At the front of an outrunner motor, this part joins the propeller adapter, the shaft and the can that holds the magnets. Heights are from the can's front end. The can is 50 mm across with a 45.4 mm bore; its fourteen magnets, 7.5 mm wide, have their backs on a 45.2 mm circle and end at -2.7. Plastic bars between the magnets end at -7.2. The adapter sits at +8 with three M3 screws on a 20 mm circle. The 6 mm shaft has an 8 mm shoulder facing forward at -1.5, and a neck 5.3 mm across at +5. Inside, the fixed core is 41 mm across and its coil heads reach +1.1. The part carries 0.84 N·m from can to adapter and 55 N of forward pull to the shaft, at up to 21,400 rpm in drizzle, and should draw cooling air out. Make 5,000 a year.

The fits need turning, so the part is turned from bar and its windows are milled. The hub bore is 5.985 mm, a light press on the shaft with up to 140 MPa of hoop stress. In the wet that rules out 7075-T6, which can crack by stress corrosion; 6061-T6 doesn't. An M3 set screw, reached through a window, seats in the shaft's neck.

A 45.45 mm spigot presses 2.5 mm into the can and holds an estimated 3 N·m by friction. Below it, fourteen fingers 4 mm long enter between the magnets and key the joint. They stay 1.1 mm off the core and 0.7 mm off the plastic bars.

Six spokes, 4.6 mm wide and 3.7 mm deep, fan the air and clear the coil heads by 3.2 mm. The adapter's threads lie in alternate spokes, with 0.8 mm of metal on each side. If those three carry all the torque, each takes 13 N at its outer end, about 16 MPa at the hole.

CAD program (build123d, mm):

```python
"""Bell."""

import math
from build123d import *

BODY_D = 50
BODY_H = 56
MOUNT_Z = 7.5  # the shaft's rear end stands this far out of the mounting face
LEAD_IN = 0.3
EDGE = 0.2
STATOR_D = 41
STACK_L = 30
STACK_H = 15.5
TUBE_H = STACK_H + STACK_L
AIR_GAP = 0.3
POLES = 14  # north and south in turn
MAGNET_W, MAGNET_T = 7.5, 1.8  # the rest of the rotor's depth is the can's wall, which carries their flux without saturating
MAGNET_BOND = 0.1  # toughened epoxy, kept to this line by its glass beads and cured at 60 C, the middle of its working range
POCKET_W = MAGNET_W + 0.2
MAGNET_TURN = 12
CAN_BORE = STATOR_D + 2 * (AIR_GAP + MAGNET_T + MAGNET_BOND)
POCKET_LEAD_IN = 0.4  # on the tips of the fingers
BELL_H = 8
BEVEL = 3
RIM_H, RIM_BORE = 2, 43.2
SPOKES, SPOKE_W, SPOKE_T = 6, 4.6, 3.7
WINDOW_R, WINDOW_EDGE = 3.4, 0.12
FLARE_AT = 21.6  # where a spoke begins to widen
CAVITY_FILLET = 2
BELL_HUB_D = 15
BOSS_D = 10
SPIGOT_L, FINGER_L = 2.5, 4  # the fingers enter between the magnets before the spigot grips
SPIGOT_D = CAN_BORE + 0.05  # press fit H7/s6, with retaining compound
FINGER_D = CAN_BORE - 0.1  # a pilot, on which the bell can still be turned
PROP_HOLES = 3
PROP_PCD = 20
PROP_THREAD = 3
PROP_CHAMFER = 0.15
HUB_SCREW_H, FLAT_TURN = 5, 90
SHOULDER_H = BODY_H - BELL_H
SHAFT_D = 6  # h5: the seat of the bell, and the pilot for the propeller adapter
HUB_BORE = SHAFT_D - 0.015  # H6: a light press fit with retaining compound, 140 MPa of hoop stress at most
RIB_T = 1
SET_D = 3
BELL_Z = MOUNT_Z + SHOULDER_H
RIB_Z = MOUNT_Z + TUBE_H
BOSS_END = RIB_Z + RIB_T - BELL_Z
UP = (Align.CENTER, Align.CENTER, Align.MIN)
DOWN = (Align.CENTER, Align.CENTER, Align.MAX)


def polar(r, angle):
    return r * math.cos(math.radians(angle)), r * math.sin(math.radians(angle))


def turned(point, angle):
    (x, y), (c, s) = point, polar(1, angle)
    return x * c - y * s, x * s + y * c


def corners(sketch, *points):
    """The vertices of a sketch that lie at the given points."""
    return [sketch.vertices().sort_by_distance((*p, 0))[0] for p in points]


def window_centres():
    """Centres of the corner arcs of the bell window that lies along +x, anticlockwise from its root."""
    half, off = 180 / SPOKES, SPOKE_W / 2 + WINDOW_R
    x, y = turned((FLARE_AT, off), -half)
    return [(off / math.sin(math.radians(half)), 0), (x, y), (BODY_D / 2 - 1, 0), (x, -y)]


r, bore, spigot, pilot, rim = BODY_D / 2, HUB_BORE / 2, SPIGOT_D / 2, FINGER_D / 2, RIM_BORE / 2
roof, tips = BELL_H - SPOKE_T, -SPIGOT_L - FINGER_L
step = roof - CAVITY_FILLET
with BuildPart() as window:
    with BuildSketch(Plane.XY.offset(RIM_H)):
        Polygon(*window_centres(), align=None)
        offset(amount=WINDOW_R)
    extrude(amount=BELL_H - RIM_H - WINDOW_EDGE)
    extrude(window.faces().sort_by(Axis.Z)[-1], amount=2 * WINDOW_EDGE, taper=-45)
with BuildPart() as pocket:
    with Locations((rim, 0, -SPIGOT_L)):
        Box(2 * MAGNET_T, POCKET_W, FINGER_L - POCKET_LEAD_IN, align=DOWN)
    extrude(pocket.faces().sort_by(Axis.Z)[0], amount=POCKET_LEAD_IN, taper=-45)
with BuildPart() as bell:
    with BuildSketch(Plane.XZ) as section:
        with BuildLine():
            Polyline((BELL_HUB_D / 2, step), (BOSS_D / 2, step), (BOSS_D / 2, BOSS_END), (bore, BOSS_END), (bore, BELL_H), (r - BEVEL, BELL_H),
                     (r, BELL_H - BEVEL), (r, 0), (spigot, 0), (spigot, LEAD_IN - SPIGOT_L), (pilot, -SPIGOT_L), (pilot, tips),
                     (rim, tips), (rim, roof), (BELL_HUB_D / 2 + CAVITY_FILLET, roof))
            RadiusArc((BELL_HUB_D / 2, step), (BELL_HUB_D / 2 + CAVITY_FILLET, roof), CAVITY_FILLET)
        make_face()
        fillet(corners(section, (rim, roof), (BOSS_D / 2, step)), CAVITY_FILLET)
        chamfer(corners(section, (pilot, tips), (bore, BOSS_END)), LEAD_IN)
        chamfer(corners(section, (bore, BELL_H)), EDGE)
    revolve(axis=Axis.Z)
    # Windows, cut down to the rim, leave six spokes that fan the air
    with PolarLocations(0, SPOKES, 180 / SPOKES):
        add(window.part, mode=Mode.SUBTRACT)
    # Pockets leave the fingers that key the bell to the magnets
    with PolarLocations(0, POLES, MAGNET_TURN):
        add(pocket.part, mode=Mode.SUBTRACT)
    # Threads for the propeller adapter
    with Locations((0, 0, BELL_H)), PolarLocations(PROP_PCD / 2, PROP_HOLES):
        CounterSinkHole(PROP_THREAD / 2, PROP_THREAD / 2 + PROP_CHAMFER, BELL_H, 90)
    # Thread for the set screw
    with Locations(Plane((0, 0, HUB_SCREW_H), z_dir=(*polar(1, FLAT_TURN), 0))):
        Cylinder(SET_D / 2, PROP_PCD / 2, align=UP, mode=Mode.SUBTRACT)

result = bell.part
```
